In a cable elbow the current turns a right angle where a screwed contact meets the end of the cable's lug. This part is that end. Origin: the crossing of the cable axis and contact axis.

- Below: an aluminium barrel, 15.9 mm in diameter, joined permanently 22 mm below the contact axis.
- From the side: a copper contact with a 12.7 mm shoulder that seats 5 mm from the cable axis. Its thread is 3/8-16 UNC, full from 2 to 11 mm behind the shoulder, followed by a 7.5 mm plain pilot.
- Tightening torque 13 N m, which clamps with about 6.8 kN.
- It slides up a 16 mm rubber bore, which narrows to 15.5 mm round the head and grips it, to a stop 10 mm above the contact axis.
- 200 A continuous; 10 kA for ten cycles.
- 100,000 a year.

Hard-drawn copper carries the current and holds a thread under 6.8 kN. The rod is 15.9 mm, the same as the barrel, so the whole 198 mm² can be friction welded and the lug slides up the bore without a step.

A flat 5 mm from the axis seats the contact's shoulder. It is 12.3 mm wide, nearly the whole shoulder, and runs out on a 3 mm radius at its lower end.

The back stays round. A second flat there would shorten the thread; as it is, the metal is 12.9 mm deep on the contact axis and all the full thread bears.

The blank is faced and parted from rod. After welding, the flash is turned off flush with the rod. The flat and thread are then cut in one clamping, so the seat is square to the thread and the shoulder meets it evenly. A 2 mm chamfer on the top helps it up the rubber bore.

The part in build123d (millimetres):

```python
"""Lug head. Its back stays round, so that the whole of the contact's thread bears."""

from build123d import *

LUG_D, LUG_TOP, LUG_CHAMFER = 5 / 8 * IN, 10, 2
PAD_X, PAD_Y, PAD_R = 5, -11, 3  # the flat under the contact's shoulder
WELD_Y = -22
THREAD_D = 3 / 8 * IN


def outline(*corners):
    """A face in XY through corners (x, y), or (x, y, radius) where they are rounded."""
    with BuildSketch() as sketch:
        with BuildLine():
            Polyline([corner[:2] for corner in corners], close=True)
        make_face()
        for x, y, radius in (corner for corner in corners if len(corner) == 3):
            fillet(sketch.vertices().sort_by_distance((x, y, 0))[0], radius)
    return sketch.sketch


with BuildPart() as head:
    with BuildSketch(Plane.XZ.offset(-LUG_TOP)):
        Circle(LUG_D / 2)
    extrude(amount=LUG_TOP - WELD_Y)
    chamfer(head.faces().sort_by(Axis.Y)[-1].edges(), LUG_CHAMFER)
    with BuildSketch():
        add(outline((PAD_X, PAD_Y, PAD_R), (LUG_D, PAD_Y), (LUG_D, LUG_TOP), (PAD_X, LUG_TOP)))
    extrude(amount=LUG_D, both=True, mode=Mode.SUBTRACT)
    with Locations(Plane.YZ.offset(PAD_X)):
        Hole(THREAD_D / 2)

result = head.part
```
